This closes the gear case of a toy jet and holds the free ends of its shafts. Datum: axle centre; x tailward, y up, z out through the lid.

The case's rim lies at z 5.7. Its outline wraps four arcs: radius 8 at (0, 0), 3.4 at (-1.5, 17.8), 4.6 at (-15, 16.6) and 3.4 at (-14.2, 2.8). It has ribbed holes for 2 mm pegs, 3.2 deep, at (-1.2, 18.1) and (-14.5, 2.5).

The 2 mm steel axle turns at about 200 rpm, and its gear ends at z 5.55. Two fixed 1 mm pins reach z 7.25. The gear on the pin at (-5.39, 5.98) ends at z 5.55; the one at (-10.20, 11.33) ends at z 3.25. Allow each gear 0.15 mm of play.

Outside, the body's 4.8 mm bed locates the axle's bearing from z 7.1 to 8.1, and a wheel hub turns from z 9.9. A child presses the lid on. 100,000 a year.

The lid is a bearing as well as a cover, so I mould it in acetal, which runs well on steel with a trace of oil. The plate is 1.2 mm thick and follows the case's rim.

The axle gets a 4.4 mm boss out to z 9, which lies in the body's bed and stays 0.9 mm from the wheel. Its 2.2 mm bore is 3.3 mm long, more than the plate alone could give.

The pins end in blind 1.02 mm bores under small bosses, so they cannot work out. One gear stops 2.3 mm short of the other. A 3 mm post reaches in to z 3.4 to meet it, while the plate's own face serves the other gear and the axle. All three then have 0.15 mm of play.

Two 2 mm pegs, 3 mm long, grip the ribs in the case. Pegs and shaft bores are formed on the same half of the mould, which keeps the bores in line with the case.

The model, in CadQuery:

```python
"""Gear lid."""

import math
import cadquery as cq

DRAFT = 1
LEAD_IN = 0.3
AXLE_D = 2
AXLE_PLAY = 0.2
MODULE = 0.4  # at module 0.3 the pinions' walls are too thin to fill
PINION_TEETH, IDLER_TEETH, AXLE_TEETH = 8, 28, 32
TRAIN_ANGLE = 132  # the shafts lie on one line that rises forward from the axle
GEAR_W = 1.5
IDLER_PINION_W = 2.5
IDLER_HUB = 0.3
PIN_D = 1
PIN_LENGTH = 10
PIN_FLOAT = 0.2
END_PLAY = 0.15
AXLE_RISE = 0.05  # the toy's weight moves the axle toward the second idler; the last mesh is wider by this
CASE_FLOOR = -1.2
CASE_TOP = 5.7
CASE_CORNERS = [(0, 0, 8), (-1.5, 17.8, 3.4), (-15, 16.6, 4.6), (-14.2, 2.8, 3.4)]  # x, y, radius
CASE_PEGS = [(-1.2, 18.1), (-14.5, 2.5)]
CASE_PEG_D = 2
CASE_PEG_LENGTH = 3
BEARING_D = 4.4
BEARING_END = 9
PIN_BOSS_D = 3
LAST_MESH, MESH = MODULE * (PINION_TEETH + AXLE_TEETH) / 2 + AXLE_RISE, MODULE * (PINION_TEETH + IDLER_TEETH) / 2
SECOND_AT, FIRST_AT = [(d * math.cos(math.radians(TRAIN_ANGLE)), d * math.sin(math.radians(TRAIN_ANGLE))) for d in (LAST_MESH, LAST_MESH + MESH)]
IDLER_LENGTH = IDLER_HUB + GEAR_W + IDLER_PINION_W
FIRST_Z = CASE_FLOOR + END_PLAY
LID_FACE = CASE_TOP + 1.2
PIN_Z = (CASE_FLOOR + CASE_TOP - PIN_LENGTH) / 2


def tan(degrees):
    return math.tan(math.radians(degrees))


def turned(profile, at=(0, 0)):
    """A solid of revolution about an upright axis, from its points (radius, z)."""
    return (
        cq.Workplane("XZ", origin=(*at, 0))
        .polyline([(0, profile[0][1]), *profile, (0, profile[-1][1])])
        .close()
        .revolve(360, (0, 0), (0, 1))
    )


def post(d, z0, z1, at=(0, 0), draft=DRAFT):
    """A round post of diameter d at its tip z0, which thickens toward its root z1."""
    return turned([(d / 2, z0), (d / 2 + abs(z1 - z0) * tan(draft), z1)], at)


def peg(d, root, tip, at=(0, 0)):
    """A straight peg with a lead-in."""
    lead = min(LEAD_IN, d / 8)
    return turned([(d / 2, root), (d / 2, tip - math.copysign(lead, tip - root)), (d / 2 - lead, tip)], at)


def seat(d, mouth, floor, at=(0, 0), lead=LEAD_IN / 2):
    """A straight hole with a lead-in, as a cutter that stands a little out of its mouth."""
    way = math.copysign(1, floor - mouth)
    return turned([(d / 2 + lead + 0.1, mouth - way * 0.1), (d / 2, mouth + way * lead), (d / 2, floor)], at)


def case_outline(z):
    touch = []
    for (x0, y0, r0), (x1, y1, r1) in zip(CASE_CORNERS, CASE_CORNERS[1:] + CASE_CORNERS[:1]):
        out = math.atan2(y1 - y0, x1 - x0) - math.acos((r0 - r1) / math.hypot(x1 - x0, y1 - y0))
        touch.append([(x + r * math.cos(out), y + r * math.sin(out)) for x, y, r in ((x0, y0, r0), (x1, y1, r1))])
    outline = cq.Workplane("XY", origin=(0, 0, z)).moveTo(*touch[0][0])
    for a, b in zip(touch, touch[1:] + touch[:1]):
        outline = outline.lineTo(*a[1]).tangentArcPoint(b[0], relative=False)
    return outline.close()


lid = case_outline(CASE_TOP).extrude(LID_FACE - CASE_TOP, taper=3)
lid = lid.union(post(BEARING_D, BEARING_END, LID_FACE))
for at in (FIRST_AT, SECOND_AT):
    lid = lid.union(post(PIN_BOSS_D, PIN_Z + PIN_LENGTH + PIN_FLOAT + 1, LID_FACE, at))
thrust = FIRST_Z + IDLER_LENGTH + END_PLAY
lid = lid.union(post(PIN_BOSS_D, thrust, CASE_TOP, FIRST_AT))
for at in CASE_PEGS:
    lid = lid.union(peg(CASE_PEG_D, CASE_TOP, CASE_TOP - CASE_PEG_LENGTH, at))
for at, z in ((FIRST_AT, thrust), (SECOND_AT, CASE_TOP)):
    lid = lid.cut(seat(PIN_D + 0.02, z, PIN_Z + PIN_LENGTH + PIN_FLOAT, at))
lid = lid.cut(seat(AXLE_D + AXLE_PLAY, CASE_TOP, BEARING_END))

result = lid
```
